Behind a gantry's beam, a 4.8 mm steel deck, 840 mm wide, carries an electrical cabinet. It sags towards its rear edge and needs stiffening from below, at two places per deck, 20 mm in from either side.

Measure backwards from the beam's rear face. The deck ends at 710 mm. On top of it, directly above each of your parts, a welded gusset runs from the beam out to 400 mm, and beyond that nothing supports the deck. The cabinet weighs about 60 kg, centred at 560 mm. Someone may also lean on the rear edge with 100 kg.

Stay more than 90 mm from the beam, where bolts must be reached. The space below is free, but people work near it. The part is welded to the deck's underside. We'll need 240 a year.

The deck bends most at the gusset's tip, 400 mm back. There the cabinet gives 589 N x 160 mm, or 94 N m, which the two ribs share, and a person 981 N x 310 mm, or 304 N m. Someone who leans at a corner loads almost only the rib near it, so one rib must take 47 + 304 = 351 N m.

So the rib is deepest at that point: 45 mm, from 350 to 450 mm back. In 6.35 mm plate its own section modulus is 2,140 mm³, which gives 164 MPa there even if the deck helped nothing; S235 yields at 235 MPa. The deck alone has an I of 7,500 mm⁴; the two ribs add at least 96,000.

It runs from 100 to 700 mm. The first 300 mm overlap the gusset, so the load passes from one to the other through the deck. Towards the ends it tapers to 8 and 12 mm, where there is little bending and a deep corner would catch heads and cables.

It is laser-cut from S235, which welds readily to the deck, and painted with it.

The part in CadQuery (millimetres):

```python
"""Deck rib. Under a gusset, and on beyond its tip.

x runs backwards from 100 mm behind the beam's rear face; y points up, and y = 0 is the deck's underside.
"""

import cadquery as cq

T6 = 6.35
DECK_RIB_L = 600
DECK_RIB_H = 45

middle = DECK_RIB_L / 2
result = (
    cq.Workplane("XY")
    .polyline([(0, 0), (0, -8), (middle - 50, -DECK_RIB_H), (middle + 50, -DECK_RIB_H), (DECK_RIB_L, -12), (DECK_RIB_L, 0)])
    .close()
    .extrude(T6)
)
```
